The steel blade that draws 100 mm wafers from a cassette needs a facing that touches and grips each wafer's back. Positions are from the wafer's centre, with x toward the blade's tip.
- The blade is 1.52 mm thick. Its top offers a half disc of radius 22 mm behind x = 0, and two prongs: one to x = 15 at y = 13.5 to 22, one to x = 12 on the other side. Nothing may overhang it.
- A 22 mm chuck rises between the prongs, centred at y = 0 or y = 1, with 1.5 mm of room.
- Suction, at least 55 kPa, arrives through a 1.5 mm hole at (-17, 3).
- Slots are 4.76 mm apart and wafers 0.525 mm thick; at least 2.2 mm must stay free.
- A wafer weighs 0.1 N. With suction off, the blade slides 1 mm under it.
- No static charge or scratches; clean room.
- 120 a year.

Height decides the thickness. Blade, wafer and free room take 1.52 + 0.525 + 2.2 mm of the 4.76 mm pitch, which leaves 0.515 mm. The pad is 0.48 mm, and 0.035 mm remains for its glue.

Dissipative PEEK leads charge away and is much softer than silicon, which matters because the blade slides under the wafer. The pad is milled, lapped flat so that the wafer seals on it, and glued to the blade with electrically conductive epoxy: a film of ordinary glue would insulate it from the steel, and the charge would stay. The epoxy needs a filler fine enough to be pressed to a film of at most 0.03 mm, or the wafer loses its free room.

At this thickness a groove with a floor would leave almost nothing beneath it. The 2 mm groove therefore goes right through, and the blade forms its floor. It follows a half circle of radius 17.25 mm, which passes over the suction hole. Its 110 mm² hold with 55 kPa × 110 mm² = 6 N.

The outline follows the blade. The opening is 25 mm wide and lengthened by 1 mm toward +y, so the chuck has its 1.5 mm in both positions. Beside the groove at least 2.7 mm of land remains to seal.

The model, in CadQuery:

```python
"""Pickup pad."""

import math
import cadquery as cq

PAD_T = 0.48
BLADE_HALF = 22
TIP_GAP = 12.5
TIP_EASE = 1
SLOT_W = 2


def polar(r, degrees, about=(0, 0)):
    return about[0] + r * math.cos(math.radians(degrees)), about[1] + r * math.sin(math.radians(degrees))


TIP_R = (BLADE_HALF + TIP_GAP) / 2

eased = TIP_GAP + TIP_EASE
outer = TIP_R + SLOT_W / 2
inner = TIP_R - SLOT_W / 2

# Blade tip
pad = (
    cq.Workplane("XY")
    .moveTo(0, BLADE_HALF)
    .lineTo(13, BLADE_HALF)
    .lineTo(15, BLADE_HALF - 2)
    .lineTo(15, eased + 2)
    .lineTo(13, eased)
    .lineTo(0, eased)
    .threePointArc(polar(TIP_GAP, 135, (0, TIP_EASE)), (-TIP_GAP, TIP_EASE))
    .lineTo(-TIP_GAP, 0)
    .threePointArc(polar(TIP_GAP, 225), (0, -TIP_GAP))
    .lineTo(12, -TIP_GAP - 3)
    .lineTo(12, 3 - BLADE_HALF)
    .lineTo(0, -BLADE_HALF)
    .threePointArc((-BLADE_HALF, 0), (0, BLADE_HALF))
    .close()
    .extrude(PAD_T)
)

# Arc slot with round ends
arc_slot = (
    cq.Workplane("XY")
    .moveTo(0, outer)
    .threePointArc((-outer, 0), (0, -outer))
    .threePointArc((SLOT_W / 2, -TIP_R), (0, -inner))
    .threePointArc((-inner, 0), (0, inner))
    .threePointArc((SLOT_W / 2, TIP_R), (0, outer))
    .close()
    .extrude(PAD_T)
)

result = pad.cut(arc_slot)
```
